Liquid is drawn out of the robot's tank from above, since we want no extra hole under the liquid. Please design the rigid tube that does it.

Heights count from the tank's inside floor, which is flat there. The tank's roof is at 166 to 170 mm, with a rubber grommet for an 8 mm tube. Above it, a silicone hose of 8 mm bore comes down from the pump. The hose ends at 186 mm, and its bend begins at 197 mm.

The pump draws 1.5 L/min of dilute hydrogen peroxide or hypochlorous acid. As little as possible should stay behind, but the tube must not choke against the floor. The low-level float trips at 26 mm. Quantity: 200 a year.

Grommet and hose both ask for 8 mm outside. PVC tube of that size with a 1 mm wall stands the liquid and only has to be sawn to length.

The 6 mm bore has 28 mm², so 1.5 L/min flows at about 0.9 m/s. The foot stands 5 mm above the floor. The ring-shaped gap under the bore's edge is π × 6 × 5 = 94 mm², over three times the bore, so a square-cut end does not choke. It is also 21 mm below the float's level, so the pump is warned well before it draws air.

The top ends at 197 mm, where the hose begins to bend. That gives 11 mm of straight overlap for a tie. The length is 191.6 mm.

The model, in CadQuery:

```python
"""Dip tube. Its origin is in the middle of its foot, 5 above the tank's inside floor; the heights below count from the ground under the robot."""

import cadquery as cq

TANK_SHELF_Z = 335
TANK_WALL = 4
DRIP_T = 2.4
MAT_T = 2
TANK_Z = TANK_SHELF_Z + DRIP_T + MAT_T
TUBE_D = 8
TUBE_WALL = 1
HOSE_BEND = 20
PUMP = (-138, -30, 560)


def tube(d, bore, length, z=0):
    return cq.Workplane("XY", origin=(0, 0, z)).circle(d / 2).circle(bore / 2).extrude(length)


DIP_TUBE_Z = TANK_Z + TANK_WALL + 5


def make_dip_tube():
    return tube(TUBE_D, TUBE_D - 2 * TUBE_WALL, PUMP[2] - HOSE_BEND - DIP_TUBE_Z)


result = make_dip_tube()
```
